- A stop between a cabinet's wall and a screwed service cover, along each upright edge. It sets how far the cover's foam seal is squeezed, and leaves no gap for a lever.
- Datum: the cover's centre. The cover is 1.5 mm sheet, 686 x 1236 mm.
- The foam is 6 mm thick and should lose a third of that. Its outer edge runs 320 mm from the centre.
- Five M6 screws pass through cover, bar and wall, 331 mm from the centre, at 0, 303 and 606 mm up and down.
- The foam pushes the cover outwards with about 0.18 N per mm of length.
- The bar sits outside the seal, in rain, from -40 to +40 °C, and may not rely on paint.
- 800 a year.

Screws alone would crush the foam near them and let the thin cover bow between them. A solid bar gives the screws something hard to clamp, so the squeeze no longer depends on torque.

Its thickness is the squeezed height of the foam: 6 mm less a third is 4 mm. Flat bar is sold in that size, so the part is only sawn and drilled. It is 304, as it stays wet and bare.

Between screws 303 mm apart, the bar alone bows by 0.18 x 303⁴ / (384 x 200,000 x 107) = 0.2 mm, which the foam follows easily.

The width of 20 mm fills the strip between foam and cover edge. It leaves 1 mm to the foam, and 2 mm of cover outside, where the bar is stitch welded. At 1232 mm long it also ends 2 mm inside the cover at top and bottom, so almost the whole edge is backed.

The holes are 7.5 mm, to give the M6 screws play.

CAD program (OpenSCAD, mm):

```openscad
// Long cover bar, upright along y. x = 0 is the line of screws, 331 mm to one side of the cover's centre; y = 0 is level with that centre, and z = 0 lies on the wall.

$fn = 96;

HATCH_H = 1160;
COVER_SCREW_OUT = 26;
COVER_SCREW_ZS = [for (k = [-2:2]) k * (HATCH_H / 2 + COVER_SCREW_OUT) / 2];
COVER_HOLE = 7.5;
STOP_W = 20;
COVER_OUT = 4;
SIDE_STOP_L = 1232;
eps = 0.01;

module cover_bar(length, holes) {
    linear_extrude(COVER_OUT)
        difference() {
            square([STOP_W, length], center = true);
            for (y = holes)
                translate([0, y])
                    circle(d = COVER_HOLE);
        }
}

cover_bar(SIDE_STOP_L, COVER_SCREW_ZS);
```
